In a small dry slip clutch on a motor shaft, this part lies between a friction washer, 35.5 × 42 mm, which is fixed to it, and a wave spring that presses with 145 N on four crests. It must turn with the shaft, 35 mm outside and 29 mm inside with a 3 mm slot across its open end, and pass on 1.0 Nm, yet follow the washer's wear along the shaft. At most 1 mm of length is free for it, and 9,000 are needed a year.

Its whole shape is a flat outline, so at 9,000 a year it is blanked from C45 strip, 0.8 mm thick, and phosphated. Steel of that thickness keeps the spring's four crests from digging into the friction washer, but doesn't spread them over all of it. The crests stand 30 mm apart, and even pressure would bow the 3.4 mm wide ring by about 0.09 mm between them, far more than the washer gives. So the washer is pressed mainly near the crests and wears there first. The slip torque hardly changes, since friction depends on the force and not on the area.

The outside is 42 mm, like the washer, so the whole facing is backed. The bore is 35.2 mm and slides on the shaft. Two tabs opposite each other, 2.8 mm wide, reach into the slot as far as radius 14.5 mm, through the shaft's full 3 mm wall. Each carries 1.0 Nm / (2 × 16 mm) = 31 N, which over 3 × 0.8 mm is 13 MPa, so the tabs won't dig in and can slide as the washer wears.

With the tabs taking the torque, none of it reaches the spring or whatever holds the spring down.

CAD program (build123d, mm):

```python
"""Large pressure plate."""

import math
from build123d import *

UPPER_ARM_OFFSET = 135.85
SPIGOT_L = 6.5
GEAR_RECESS = 1
GENERATOR_STOP = 2
STAR_GAP = 1
STAR_T = 2
FACING_T = 0.5
PRESSURE_T = 0.8
PRESSURE_PLAY = 0.2
CLUTCH_H = 0.9
NUT_TRAVEL = 0.5
SLOT_W = 3
SHAFT_END, RING_FACE, BOARD_GAP, BOARD_T = 8, 10.5, 14, 1.6  # above the bearing plate
TUBE_BEARING_W = 4
GUIDE_WALL = 2.2
PEG_ANGLES = (90, 210, 330)
BRIDGES = ((-32, -19), (-18, -33), (27, -26))  # middles of a large board's three transistor pairs
LOWER_POST = 18
LONG_POST = 14
SHORT_POST = 8


def tan(angle):
    return math.tan(math.radians(angle))


def polar(r, angle, z=0):
    return r * math.cos(math.radians(angle)), r * math.sin(math.radians(angle)), z


class Module:
    """The sizes of one joint module. Its axis is z, with the output below and the cap above; its port looks along +x."""

    def __init__(self, **sizes):
        vars(self).update(sizes)
        self.r = self.d / 2
        self.coupling_angles = [side * self.coupling_step * k for side in (1, -1) for k in range(1, self.coupling_screws // 2 + 1)]
        self.rim_top = self.rim_t - self.out
        self.skirt = self.rim_top + self.washer_t + self.spanner_room
        self.gear_face = self.rim_top - GEAR_RECESS
        self.generator_top = self.gear_face + 2 * self.spline_t + 0.5
        self.gear_back = self.gear_face + self.gear_l
        self.groove_d = self.o_ring + 2 * self.o_cord + 0.5 - self.groove_w
        self.seal_floor = self.gear_back + self.seal_w + 0.5
        self.front_bearing = self.seal_floor + 1
        self.hub_top = self.front_bearing + self.bearing_w
        self.rib_top = self.gear_back + 3 * self.screw + 2.5
        self.stack_top = self.stack_at + self.stack_l
        self.rear_bearing = self.plate_at - self.plate_sunk
        self.plate_top = self.plate_at + self.plate_t + LOWER_POST - BOARD_GAP
        self.star_at = self.plate_top + STAR_GAP
        self.star_top = self.star_at + STAR_T
        self.pressure_at = self.star_top + FACING_T
        self.nut_at = self.pressure_at + PRESSURE_T + CLUTCH_H
        self.thread_at = self.nut_at - NUT_TRAVEL
        self.shaft_start, self.shaft_end = self.gear_face + GENERATOR_STOP, self.plate_top + SHAFT_END
        self.ring_face = self.plate_top + RING_FACE
        self.ring_seat, self.ring_hub, self.board_hole = self.tube_d - 0.6, self.tube_d + 4, self.tube_d + 2
        self.shaft_bearing = self.journal, self.bearing_d, self.bearing_w
        self.tube_bearing = self.tube_journal, self.tube_bearing_d, TUBE_BEARING_W
        self.pegs = [polar((self.tube_bearing_d + GUIDE_WALL) / 2, angle) for angle in PEG_ANGLES]
        self.board_at = self.plate_top + BOARD_GAP
        self.board_top = self.board_at + BOARD_T
        self.spigot_end = -self.out - SPIGOT_L
        self.top = self.seat + self.r * tan(self.slope)
        self.port_face = Location(Plane((self.port, 0, 0), x_dir=(0, 0, 1), z_dir=(1, 0, 0)))
        self.cap_seat = Pos(0, 0, self.seat) * Rot(0, -self.slope, 0)


LARGE = Module(
    name="Large", d=116, out=67.5, port=UPPER_ARM_OFFSET - 67.5, seat=37, slope=21, blend=34,
    crown=68.5, dome=4.5, lean=3.5, taper=2.5, corner_w=12, corner_h=(17, 2), post_r=49.5,
    posts={40: LONG_POST, 140: SHORT_POST, 220: SHORT_POST, 320: LONG_POST},
    slide_h=2.6, band_d=114,
    wall=3.2, web=4.2, sleeve_d=88, rib_w=8, port_rib_w=6.8,
    screw=4, coupling_d=100, coupling_screws=10, coupling_step=30, twist=12, pilot=90, rim_d=112, rim_t=3,
    hex_af=7, hex_h=2.8, washer_d=9, washer_t=0.8, coupling_l=12, spanner_room=4,
    gear_size=25, gear_d=110, gear_l=34, gear_pilot=85, outer_d=102, outer_screws=12, inner_d=77, inner_screws=16,
    outer_l=30, inner_l=20, outer_ring_l=22, race_d=88, spline_t=10, teeth_d=64, hat_t=3.3,
    o_ring=90, o_cord=2, groove_w=6, groove_h=1.55,
    journal=35, shaft_d=38, shaft_bore=29, bearing="6807", bearing_d=47, bearing_w=7, seal_d=42, seal_w=4, generator_bore=33,
    wave_t=0.4, preload=60, clutch_waves=4, clutch_t=0.5, clutch=145, facing_d=42, nut_d=43,
    stator_d=82, stator_bore=52, stack_at=-13.5, stack_l=26, coil_h=4.5,
    plate_at=19.5, plate_t=4, plate_sunk=1.5, plate_d=106, plate_hub=84, brake_r=33, pin_guide_d=13, star_d=48, star_arm=7, tie_r=37.5, studs=BRIDGES,
    tube_d=27, tube_bore=23, tube_bearing_name="6705", tube_journal=25, tube_bearing_d=32, bundle=5.6, finger_h=6,
    output_ring=38, motor_ring=49, board_d=107, notch_at=40, port_notch=28, leads_notch=16,
    rated=116, peak=150, motor="0.13 Nm/A, 1.5 Nm rated, 3.2 Nm peak", leads=(16, 11.5, 40),  # leads: gauge, amps, length
    port_tail=26, tube_tail=39,  # tails: from plug to tie
    grams=dict(flexspline=130, outer=445, inner=425, spline=170, generator=175, stator=750, rotor=180, bearing=14, tube_bearing=3.5, seal=5, motor_ring=27, output_ring=9))


def pressure_hole(j):
    """The radius of the pressure plate's bore, and half the width and the reach of its tabs."""
    return (j.journal + PRESSURE_PLAY) / 2, (SLOT_W - PRESSURE_PLAY) / 2, j.shaft_bore / 2


j = LARGE

r, half, tip = pressure_hole(j)
with BuildPart() as piece:
    with BuildSketch():
        Circle(j.facing_d / 2)
        Circle(r, mode=Mode.SUBTRACT)
        with PolarLocations(tip, 2, 90):
            Rectangle(r - tip + 1, 2 * half, align=(Align.MIN, Align.CENTER))
    extrude(amount=PRESSURE_T)

result = piece.part
```
